Inside a pool robot's lid, clean water leaving the pumps must not leak back to their suction side. A soft foam ring parts the two. Your part carries that ring from the lid's disc down into the filter cartridge.

Heights are in mm above the pumps' top plate, radii from the filter's axis.

- Plate: radius 84. The pump grille on it reaches radius 75.4.
- Foam ring: radius 76 to 86, 6 thick, glued on. With the lid shut it must be squeezed to 4 against the plate.
- Cartridge: bore radius 92.8, top at 12.
- Lid disc: from 16 to 18.5, with a hole of radius 87.3, chamfered 1 mm at its upper edge.
- Lid ribs: two on the left and two on the right, 22 in front of and behind the axis; press down at 21.

The foam pushes up with about 40 N. The lid swings open, so everything must enter and leave the cartridge freely. Pool water, 1,500 a year.

The foam has to sit 12 mm below the disc, so the part becomes a short sleeve with a flange at each end. ABS moulds simply, with the tool opening along the axis, but it is stiff enough for the 40 N only if the lid holds the ring down all round.

The lower flange turns inward to radius 76. It gives the foam a flat seat 4 mm above the plate, which sets the squeeze, and it clears the grille by 0.6 mm.

The sleeve is about 2.4 mm thick. Its outside tapers from radius 87 to 86.6, so it drops through the disc's hole from above. With the lid shut it stands about 6 mm clear of the cartridge's bore, room that the lid's swing needs.

The upper flange turns outward to radius 94 and is 2.5 mm thick. It fills the space between disc and lid ribs exactly, so the collar is trapped there and needs no screws. But the four ribs hold it only at left and right, and leave about 150 degrees free in front and behind. With them alone the foam's push twists the thin ring, and by estimate its front and rear rise 1.3 mm, which leaves the foam about 5.3 high there, not 4. So the lid's designer is asked for four more ribs that press down at 21, each 20 mm long, set radially and centred 45 mm to the left or right of the axis and 78 mm in front of or behind it. They land on the flat of the flange, and no free stretch is then longer than 60 degrees. The rise goes with about the fourth power of that stretch, so it falls to 1.3 × (60/150)^4 = 0.03 mm. Even doubled, since the foam then keeps its full push, that leaves the foam about 4 high all round. The lid still lacks these four ribs, and must get them before the collar is made. Rounds in both inner corners take the sharpness out of the steps.

The part in build123d (millimetres):

```python
"""Collar. Its z axis is the filter's; the top of the pumps' plate lies at z = 275."""

import math
from build123d import *

THIN_ROOT = 1.2
DISC_Z = 291
COLLAR_R = 87
COLLAR_Z = 279
COLLAR_BORE_R = 76


def moved_in(points, inset):
    """Each corner of a closed polygon after its sides have moved in, with its two directions and its turn (positive if convex)."""
    hand = math.copysign(1, sum(a.cross(b).Z for a, b in zip(points, points[1:] + points[:1])))
    for before, point, after in zip(points[-1:] + points[:-1], points, points[1:] + points[:1]):
        a, b = (point - before).normalized(), (after - point).normalized()
        yield point + Vector(-a.Y - b.Y, a.X + b.X) * (hand * inset / (1 + a.dot(b))), a, b, hand * math.atan2(a.cross(b).Z, a.dot(b))


def outline(corners, inset=0.0):
    """A closed wire through corners (u, v) or (u, v, radius), moved in by inset."""
    rounds = []
    for corner, (point, a, b, turn) in zip(corners, moved_in([Vector(c[0], c[1]) for c in corners], inset)):
        radius = max(corner[2] - inset * math.copysign(1, turn), 0.3) if corner[2:] and corner[2] else 0
        reach = radius * math.tan(abs(turn) / 2)
        rounds.append((point - a * reach, a, point + b * reach))
    edges = []
    for (start, way, end), (following, _, _) in zip(rounds, rounds[1:] + rounds[:1]):
        if (end - start).length > 1e-6:
            edges.append(Edge.make_tangent_arc(start, way, end))
        if (following - end).length > 1e-6:
            edges.append(Edge.make_line(end, following))
    return Wire(edges)


def turned(profile, at=(0, 0), on=Plane.XY):
    """A profile of corners (r, z) revolved about the normal of a plane."""
    return (on.location * Pos(*at)) * Solid.revolve(Face(Plane.XZ * outline(profile)), 360, Axis.Z)


top, shelf = DISC_Z + 2.5, COLLAR_Z + 2.4
with BuildPart() as collar:
    add(turned([(COLLAR_BORE_R, COLLAR_Z), (COLLAR_R - 0.4, COLLAR_Z), (COLLAR_R, top, THIN_ROOT), (COLLAR_R + 7, top), (COLLAR_R + 7, top + 2.5), (COLLAR_R - 2.4, top + 2.5, 2.5), (COLLAR_R - 2.8, shelf, THIN_ROOT), (COLLAR_BORE_R, shelf)]))

result = collar.part
```
